In a winch's rope guide, a small swivelling pawl sits in a hole and follows a grooved screw. This part closes the hole and sets how much the pawl can lift.

Distances from the screw's axis:
- top of the pawl: 17 mm; wanted play about 0.1 mm, to be reset as the parts wear;
- hole in the aluminium carriage: threaded M12 × 1 from 15.5 mm out to the boss face at 24 mm;
- a thin M12 × 1 nut, 4 mm high, locks the setting on the boss face.

A fitter sets it with a screwdriver while the nut is loose, then holds it still while the nut is tightened. The winch vibrates. The pawl turns against the part's inner end. Yearly need: 300.

This is a headless screw, because it must turn to any depth and be locked there. I turn it from free-cutting steel bar, thread it M12 × 1 over its whole length and zinc plate it.

It is 13.9 mm long. Set at 17.1 mm from the screw's axis, it leaves the pawl 0.1 mm of play, has 6.9 mm of thread in the carriage and ends at 31 mm, 3 mm outside the nut. The carriage's thread goes on to 15.5 mm, so the plug can follow the pawl inward as it wears.

The outer end has a screwdriver slot 1.5 mm wide and 2 mm deep. Its floor is 1 mm above the nut, so the screwdriver can hold the plug while the nut is tightened. The inner end is flat and gives the pawl a plain face to turn against.

The model, in CadQuery:

```python
"""Pawl plug."""

import cadquery as cq

PAWL_TOP = 17
PAWL_THREAD = 12

PLUG_BOTTOM = PAWL_TOP + 0.1
PLUG_TOP = 31
PLUG_SLOT = (1.5, 2)

plug = (
    cq.Workplane("XY", origin=(0, 0, PLUG_BOTTOM))
    .circle(PAWL_THREAD / 2)
    .extrude(PLUG_TOP - PLUG_BOTTOM)
)

slot = (
    cq.Workplane("XY", origin=(0, 0, PLUG_TOP - PLUG_SLOT[1]))
    .rect(20, PLUG_SLOT[0])
    .extrude(10)
)

result = plug.cut(slot)
```
